At the front of each rubber track on a small mower, a wheel turns the track round and keeps it in line. It runs on two sealed 20 x 47 x 14 ball bearings, whose inner faces stand 28 mm either side of the wheel's middle against a fixed axle. The track's guide horns are 18 mm high and reach 24 mm either side of the middle; they must pass freely. Fixed dirt shields bear on the inner rings: their 28 mm hubs start 42 mm from the middle, and their 55 mm discs 42.8 mm. The axle is 100 mm above the ground, and the track's inner face runs 32 mm above it. When the mower reverses hard, the track pulls the wheel back with about 2.9 kN. Mud packs in everywhere. Make 400 a year.

The heights fix the diameter at 136 mm, and the shields limit the width to 84 mm, which leaves 0.8 mm between the turning wheel and each disc. To clear the horns I make a spool: two 16 mm treads with a waist 52 mm wide between them, which leaves 2 mm beside the horns. The waist is 56 mm across, well below their tips.

The outer rings turn with the wheel under a steady pull, so their seats are 0.02 mm under the 47 mm bearing and hold them by a press fit. Each seat is 14.2 mm deep. The extra 0.2 mm keeps the wheel from squeezing the bearings against the axle. The 41 mm bore leaves a 3 mm shoulder behind each ring.

C45 turned from a sawn billet gives both seats and treads without a casting pattern. Six 22 mm holes through the flanges let mud out of the waist and save about 0.6 kg.

The part in FreeCAD (millimetres):

```python
"""Idler."""

import math
import FreeCAD as App
import Part
from FreeCAD import Vector


def sin(degrees):
    return math.sin(math.radians(degrees))


def cos(degrees):
    return math.cos(math.radians(degrees))


def polar(radius, degrees):
    return radius * cos(degrees), radius * sin(degrees)


def circle_of(radius, count, first=0):
    return [polar(radius, first + 360 * k / count) for k in range(count)]


IDLER_D = 136
WHEEL_W, WAIST_D, WAIST_W, WHEEL_BORE = 84, 56, 52, 41
IDLER_HOLES, IDLER_HOLE_D = circle_of(48, 6), 22
WHEEL_BEARING = (20, 47, 14)  # 6204
BEARING_X, BEARING_FLOAT = WHEEL_W / 2 - WHEEL_BEARING[2], 0.2
SEAT_PRESS = 0.02


def spin(profile):
    """Revolves an outline of (diameter, z) about z."""
    points = [Vector(d / 2, 0, z) for d, z in profile]
    face = Part.Face(Part.makePolygon(points + points[:1]))
    return face.revolve(Vector(0, 0, 0), Vector(0, 0, 1), 360)


def rounds(d, start, end, spots=((0, 0),)):
    """Cylinders at spots of the XY plane, between two heights over it."""
    return [Part.makeCylinder(d / 2, end - start, Vector(x, y, start)) for x, y in spots]


def rims(part, *places):
    """The circular edges at (diameter, z) round the z axis."""
    return [e for e in part.Edges if isinstance(e.Curve, Part.Circle) for d, z in places
            if abs(2 * e.Curve.Radius - d) < 0.001 and (e.Curve.Center - Vector(0, 0, z)).Length < 0.001]


def spool(d):
    """A wheel whose two treads straddle the track's guide horns."""
    half, seat, bearing_d = WHEEL_W / 2, BEARING_X - BEARING_FLOAT, WHEEL_BEARING[1] - SEAT_PRESS
    profile = [(WHEEL_BORE, seat), (bearing_d, seat), (bearing_d, half), (d, half), (d, WAIST_W / 2), (WAIST_D, WAIST_W / 2)]
    wheel = spin(profile + [(dia, -z) for dia, z in profile[::-1]])
    wheel = wheel.makeChamfer(2, rims(wheel, (d, half), (d, -half)))
    wheel = wheel.makeChamfer(0.8, rims(wheel, (bearing_d, half), (bearing_d, -half)))
    return wheel


idler = spool(IDLER_D)
idler = idler.cut(rounds(IDLER_HOLE_D, -WHEEL_W, WHEEL_W, IDLER_HOLES))

result = idler
Part.show(result)
```
